- A shelf under a broadcast camera, held at one end only by the tilt joint's side plate.
- Datum: the side plate's face, the shelf's centreline and its top. y runs away from the plate.
- Four M6 screws come through the plate at x ±36, 6 and 24 mm below the top.
- Camera set, 5.5 kg: four M5 screws from below at x ±22, y 164 and 208, which must slide 12 mm each way along y. Its centre of mass lies about 50 mm to the +x side of the centreline, and the counterweight balances it.
- Counterweight, 2.5 kg: two M6 screws from below at y 366 and 382, free to slide 30 mm each way across. Its centre of mass hangs 97 mm to the -x side of these screws.
- Transmitter, 0.5 kg: two M4 screws from below at x ±30, y 79.
- Camera screws hang below the top beyond x -43.
- Bumps of 3 g; the picture must not nod. 40 a year.

It is a cantilever, so the root decides. At 3 g the three loads give about 59 N m there.

A flat 8 mm plate with the middle opened out would carry this, but it would be about 20 times softer than one with ribs. So I mill the beam from 6061 bar with two ribs, 30 mm deep and 4 mm thick, along the edges to y 281. Stress near the root is then about 35 MPa. Beyond, only the counterweight is left to carry, and the plate does that alone. The weight hangs to one side and so twists the plate too, but at 3 g the harder-loaded strip beside the opening sees at most about 80 MPa. The weight is slid until its twist cancels the camera set's, so from the camera inward the beam only bends and the 35 MPa at the root stands.

At the side plate the ribs thicken into feet 12 mm wide. These hold the M6 threads, one above the other, so the screws work as pairs against the bending.

The beam is 84 mm wide, clear of the camera's screws. Slots along and across let camera and weight slide for balance. Two openings 44 mm wide take out metal between the screw rows.

CAD program (CadQuery, mm):

```python
"""Cradle beam. Drawn from its top, with y = 0 lying 161 mm out from the side plate's face: add 161 to get the brief's y. Two ribs run into two feet, each held by two screws, one above the other."""

import cadquery as cq

BOTH = (1, -1)
PITCH = {3: 0.5, 4: 0.7, 5: 0.8, 6: 1, 8: 1.25, 10: 1.5, 12: 1.75}
CLEAR = {3: 3.4, 4: 4.5, 5: 5.5, 6: 6.6, 8: 9}
TILT_Y = -184
FLANGE_Z = -11
CRADLE_Y = TILT_Y - FLANGE_Z
CRADLE_T = 12
BEAM_END = 232
BEAM_T, BEAM_DEPTH, BEAM_RIB_END, CRADLE_SCREWS = 8, 30, 120, [(s * 36, z) for s in BOTH for z in (-6, -24)]
CAMERA_Y = 25
CAMERA_PLATE_SCREWS = [(x * 22, y * 22) for x in BOTH for y in BOTH]
TRANSMITTER_Y = -82
WEIGHT_AT = (-118, 213)
TRANSMITTER_SCREW_X = 30
WEIGHT_SCREWS = [(-12, s * 8) for s in BOTH]


def tap(d, plane, points, depth):
    """A blind thread, drilled three pitches deeper."""
    thread = plane.pushPoints(points).circle(d / 2).extrude(-depth)
    drill = plane.pushPoints(points).circle((d - PITCH[d]) / 2).extrude(-(depth + 3 * PITCH[d]))
    return thread.union(drill)


start = CRADLE_Y + CRADLE_T

beam = (
    cq.Workplane("XY", origin=(0, start, -BEAM_T))
    .box(84, BEAM_END - start, BEAM_T, centered=(True, False, False))
    .edges("|Z and >Y")
    .fillet(8)
)

rib = (
    cq.Workplane("XY")
    .polyline([(30, start), (42, start), (42, BEAM_RIB_END), (38, BEAM_RIB_END), (38, start + 44), (30, start + 22)])
    .close()
    .extrude(-BEAM_DEPTH)
    .edges(cq.selectors.NearestToPointSelector((38, start + 44, -BEAM_DEPTH / 2)))
    .fillet(12)
)
beam = beam.union(rib).union(rib.mirror("YZ"))

for y0, y1 in ((start - 10, -22), (72, WEIGHT_AT[1] - 22)):
    window = (
        cq.Workplane("XY", origin=(0, y0, -BEAM_T))
        .box(44, y1 - y0, BEAM_T, centered=(True, False, False))
        .edges("|Z")
        .fillet(8.5)
    )
    beam = beam.cut(window)

beam = beam.cut(tap(6, cq.Workplane("XZ", origin=(0, start, 0)), CRADLE_SCREWS, 15))

top = cq.Workplane("XY")
beam = (
    beam.copyWorkplane(top)
    .pushPoints([(s * TRANSMITTER_SCREW_X, TRANSMITTER_Y) for s in BOTH])
    .circle(CLEAR[4] / 2)
    .cutBlind(-BEAM_T)
    # the camera slides along the beam to balance roll
    .copyWorkplane(top)
    .pushPoints([(x, CAMERA_Y + y) for x, y in CAMERA_PLATE_SCREWS])
    .slot2D(24 + CLEAR[5], CLEAR[5], 90)
    .cutBlind(-BEAM_T)
    # the counterweight slides across the beam to balance tilt
    .copyWorkplane(top)
    .pushPoints([(0, WEIGHT_AT[1] + y) for _, y in WEIGHT_SCREWS])
    .slot2D(62 + CLEAR[6], CLEAR[6])
    .cutBlind(-BEAM_T)
)

result = beam
```
